- Spindle on which a prosthetic hand turns and hangs in its forearm socket. Datum: wrist axis, z upward from the plug's lower end.
- Keyed ring turning round it: bore 25 mm from z 1.2 to 2.8, 28 mm below. It holds the hand against pulling.
- Lock sleeve: bore 23.6 mm, rests at z 2.9, turns 10° and rises 1.8 mm.
- Collar: bore 23.6 mm from z 17.6; its plate starts at z 19 and has a 7.8 mm centre hole. M2.5 threads in the frame above, from z 20.5, at x ±5.8, y −2.3 and 4.8.
- Electrical socket, withdrawn downward: flange 20.9 mm, z 7 to 11; 2.5 mm peg at (0, −7.5) up to z 18.8; 5.1 mm square connector on the axis. With it out, the frame screws must be reachable.
- Loads: 120 N pull, 6.5 N m bending. Sweat and splashes.
- 300 a year.

Everything here is round about one axis, so the plug is turned from 7075 bar and its five small holes are drilled. Ring and sleeve rub on it, so it is anodised.

The 27.5 mm flange ends at z 1.15, which leaves the ring 0.05 mm of end play. A 24.94 mm step carries the ring and stops the sleeve at z 2.9. Above it the spindle is 23.54 mm.

The electrical socket enters a 21 mm bore and meets a shoulder at z 11. A standard circlip in a 22 mm groove keeps it there, and it comes out with pliers. Beyond the shoulder a 20 mm bore gives the four screw heads room: they reach 9.8 mm from the axis. They clamp a 2.5 mm end plate.

The wall is thinnest at the groove, 0.77 mm. There, 120 N on 55 mm² is 2 MPa, and 6.5 N m adds about 21 MPa.

The part in build123d (millimetres):

```python
"""Wrist plug. The hand's spindle: the index ring turns on its step and hangs on its flange, and the lock sleeve slides on it."""

from build123d import *

M25_CLEAR = 2.7
WRIST_H = 20.5
COLLAR_PLATE = 1.5
CAGE_LOW = 1.2
WRIST_PLAY = 0.06
END_PLAY = 0.05
PLUG_D = 23.6
PLUG_STEP_D = 25
PLUG_FLANGE_D = 27.5
PLUG_BORE, PLUG_PLATE, SOCKET_D, SOCKET_SEAT, WRIST_HOLE_D = 20, 2.5, 21, 11, 7.8
SOCKET_PEG_AT = (0, -7.5)
SOCKET_FLANGE = 7
CLIP_GROOVE_D = 22
CLIP_GROOVE_W = 1.1
WRIST_SCREWS = [(x, y) for x in (-5.8, 5.8) for y in (-2.3, 4.8)]
LOCK_LOW = 2.9


def outline(*corners):
    """A polygon from corners (u, v) or (u, v, radius)."""
    turn = sum(a[0] * b[1] - a[1] * b[0] for a, b in zip(corners, corners[1:] + corners[:1]))
    with BuildSketch() as sketch:
        Polygon(*[corner[:2] for corner in corners[::1 if turn > 0 else -1]], align=None)
        for u, v, radius in (corner for corner in corners if len(corner) == 3):
            fillet(sketch.vertices().sort_by_distance((u, v, 0))[0], radius)
    return sketch.sketch


def turned(*corners):
    """A solid of revolution about Z from corners (diameter, z)."""
    with BuildPart() as solid:
        revolve(Plane.XZ * outline(*[(d / 2, z) for d, z in corners]), Axis.Z)
    return solid.part


top, step, flange = WRIST_H - COLLAR_PLATE, PLUG_STEP_D - WRIST_PLAY, CAGE_LOW - END_PLAY
spindle = PLUG_D - WRIST_PLAY
with BuildPart() as plug:
    add(turned((SOCKET_D + 1, 0), (PLUG_FLANGE_D, 0), (PLUG_FLANGE_D, flange), (step, flange), (step, LOCK_LOW), (spindle, LOCK_LOW),
               (spindle, top - 0.4), (spindle - 0.8, top), (WRIST_HOLE_D, top), (WRIST_HOLE_D, top - PLUG_PLATE),
               (PLUG_BORE, top - PLUG_PLATE), (PLUG_BORE, SOCKET_SEAT), (SOCKET_D, SOCKET_SEAT), (SOCKET_D, SOCKET_FLANGE),
               (CLIP_GROOVE_D, SOCKET_FLANGE), (CLIP_GROOVE_D, SOCKET_FLANGE - CLIP_GROOVE_W), (SOCKET_D, SOCKET_FLANGE - CLIP_GROOVE_W),
               (SOCKET_D, 0.5)))
    with Locations(*WRIST_SCREWS, SOCKET_PEG_AT):
        Hole(M25_CLEAR / 2)

result = plug.part
```
